- Keeps spray mist and rinse water out of a drone's electronics bay, between body and lid.
- Seal line, in mm from the centre, symmetrical about both axes: (166, 34), (135, 56), (116, 88.9), (112.4, 126.8), (53.6, 160.8), with corners rounded to 5.
- Body: a flat-bottomed groove along this line, from 0.4 outside it to 2.5 inside it.
- Lid: a flat edge 2 mm wide, just inside the line. Screwed down, it stops 1.6 mm above the groove's floor.
- Only six M3 screws close the lid, so the seal must be soft.
- The lid comes off for service, and the seal is used again.
- Sun, pesticide mist, dust.
- One per craft, 3,000 a year.

Six small screws on a rim about a metre long can't press hard, so the ring must be soft and narrow. Silicone stands sun and springs back after the lid has been off.

The gap is 1.6 mm. Sheet 2 mm thick is squeezed by 20% in it, enough to follow a moulded rim. The ring is 2 mm wide, the same as the lid's edge. Squeezed, it spreads to about 2.5 mm, and the groove's 2.9 mm holds that without jamming.

The sheet must be silicone of 30 Shore A. Squeezed by 20%, a strip this narrow presses back with roughly 0.45 MPa. On 1,080 x 2 mm that makes about 970 N, or 160 N a screw, which an M3 carries easily. The common 60 Shore A would take about three times as much, and the lid would bow up between its screws. Even with the soft sheet the lid gives a little there, so the squeeze is less than 20% midway: spray a first craft with water and look inside before ordering the year's rings.

The outline follows the 20 corners of the seal line with the same 5 mm rounds, so the ring lies in the groove without being stretched. I cut it in one piece from sheet with a steel-rule die. A cord would be cheaper in material, but it needs a joint, and it would lift at the notches.

The model, in CadQuery:

```python
"""Canopy gasket."""

import math
import cadquery as cq

Z = cq.Vector(0, 0, 1)


def swung(x, y, degrees):
    c, s = math.cos(math.radians(degrees)), math.sin(math.radians(degrees))
    return x * c - y * s, x * s + y * c


ARM_ANGLES = [0, 60, 120, 180, 240, 300]
LOBE = (166, 34)
NOTCH = (135, 56)
GASKET_H = 2
CANOPY_WALL = 2


def inset(corners, by):
    """An anticlockwise outline, moved inward."""
    moved = []
    for a, b, c in zip(corners[-1:] + corners[:-1], corners, corners[1:] + corners[:1]):
        n, m = (Z.cross(cq.Vector(q) - cq.Vector(p)).normalized() for p, q in ((a, b), (b, c)))
        moved.append((cq.Vector(b) + (n + m) * (by / (1 + n.dot(m)))).toTuple()[:2])
    return moved


def outline(corners, radius):
    return cq.Sketch().polygon(corners + corners[:1]).vertices().fillet(radius).reset()


def body_plan():
    """Six lobes, with a notch between them except at nose and tail."""
    half = [(NOTCH[0], -NOTCH[1]), (LOBE[0], -LOBE[1]), LOBE, NOTCH]
    return [swung(x, y, a) for a in ARM_ANGLES for x, y in half[a % 180 == 120:4 - (a % 180 == 60)]]


def make_canopy_gasket():
    opening = cq.Workplane("XY").placeSketch(outline(inset(body_plan(), CANOPY_WALL), 5)).extrude(GASKET_H)
    return cq.Workplane("XY").placeSketch(outline(body_plan(), 5)).extrude(GASKET_H).cut(opening)


result = make_canopy_gasket()
```
